Eight places in each exoskeleton need the same hinge pin for a hydraulic cylinder, so we want 24 a year.

The pin crosses a fork that is 88 mm over its outer faces. Bosses with 10 mm reamed bores carry it right up to the cylinder's eye. In some places the eye is a 14 mm wide ball. In the worst one it is a barrel 32 mm wide with a 30 mm bronze bush, and the bosses begin 16.5 mm from the middle. That cylinder pushes with 7.9 kN and swings a few degrees under load.

The pin must go in and come out by hand from one side when a cylinder is changed, and can't be allowed to wander out. Outside the fork there's room for 6 mm at each end. Expect some oil and damp.

With the wide barrel, each boss carries 3.9 kN, and the load's half centre lies 7.5 mm from the middle. That bends the pin with 3.93 kN × 9 mm = 35 N·m, or 360 MPa on a 10 mm section, and nearer 480 if the boss bears 3 mm inside its edge. Mild steel would yield, so the pin is quenched and tempered 42CrMo4, turned from bar and nickel-plated against damp. Shear is only 50 MPa.

The diameter is 9.96 mm, so it slides through the reamed bores by hand. A head 15 mm across and 2.5 mm thick stops it on one side. On the other, a groove just beyond the 88 mm grip takes an 8 mm DIN 6799 clip, which comes off without turning anything in a tight place. A thread and nut would take more room.

The tip ends 4 mm outside the fork, with a 0.8 mm chamfer to find the far boss.

A groove only 0.05 mm beyond the grip would be too close. The fork is two 16 mm cheeks with 56 mm between them, and at ordinary tolerances (0.2 + 0.3 + 0.2 mm) it can come out 0.7 mm over 88, so that the clip wouldn't go in. The groove's own place can be 0.3 mm out as well, so it begins 1.05 mm beyond the grip, and lies from 89.05 to 90.1 mm below the head. That still leaves 1.9 mm of pin beyond it, and the end play does no harm.

The part in build123d (millimetres):

```python
"""Long eye pin. z = 0 is the underside of the head, on the fork's outer face; the pin runs along -z, and the fork's middle is at z = -44."""

import math
from build123d import *

LEAD_IN = 0.5
SLIP = 0.02
EYE_PIN = 10
ANCHOR_PIN = 16
CLIPS = {EYE_PIN: (8, 16, 1), ANCHOR_PIN: (12, 23, 1.3)}  # DIN 6799, by the pin: groove, outside, thickness
EYE_PINS = {"Roll": 40, "Short": 54, "Medium": 62, "Long": 88, "Wide": 94}
turned_outlines = []  # the outlines that have been revolved, as (radius, z)


def around(items):
    """Each item with the one that follows it."""
    return zip(items, [*items[1:], items[0]])


def arcs_and_lines(arcs):
    """A face from arcs (start, middle, end), joined by lines."""
    edges = []
    for (start, middle, end), following in around(arcs):
        if (start - end).length > 1e-6:
            edges.append(Edge.make_three_point_arc(start, middle, end))
        if (end - following[0]).length > 1e-6:
            edges.append(Edge.make_line(end, following[0]))
    return Face(Wire(edges))


def outline(corners, radius=0):
    """A polygon of (u, v) or (u, v, corner radius)."""
    points, arcs = [Vector(*c[:2]) for c in corners], []
    for k, (p, following) in enumerate(around(points)):
        r = corners[k][2] if len(corners[k]) > 2 else radius
        a, b = (points[k - 1] - p).normalized(), (following - p).normalized()
        half = math.radians(a.get_angle(b)) / 2
        arcs.append((p + a * (r / math.tan(half)), p + (a + b).normalized() * (r / math.sin(half) - r), p + b * (r / math.tan(half))) if r else (p, p, p))
    return arcs_and_lines(arcs)


def turned(corners):
    """Revolves (radius, z) about z."""
    turned_outlines.append(corners)
    return revolve(Plane.XZ * outline(corners), Axis.Z)


def eye_pin_d(kind):
    return ANCHOR_PIN if kind == "Wide" else EYE_PIN


kind = "Long"

d, grip = eye_pin_d(kind), EYE_PINS[kind]
(groove, _, clip), r, head, end = CLIPS[d], d / 2 - SLIP, d / 2 + 2.5, -grip - 4
widest = -grip - 1  # the fork can come out 0.7 over the grip, and the groove 0.3 out of place
with BuildPart() as pin:
    turned([(0, end), (r - 0.8, end), (r, end + 0.8), (r, widest - clip - 0.1), (groove / 2, widest - clip - 0.1), (groove / 2, widest - 0.05), (r, widest - 0.05), (r, 0),
            (head, 0), (head, 2), (head - LEAD_IN, 2.5), (0, 2.5)])

result = pin.part
```
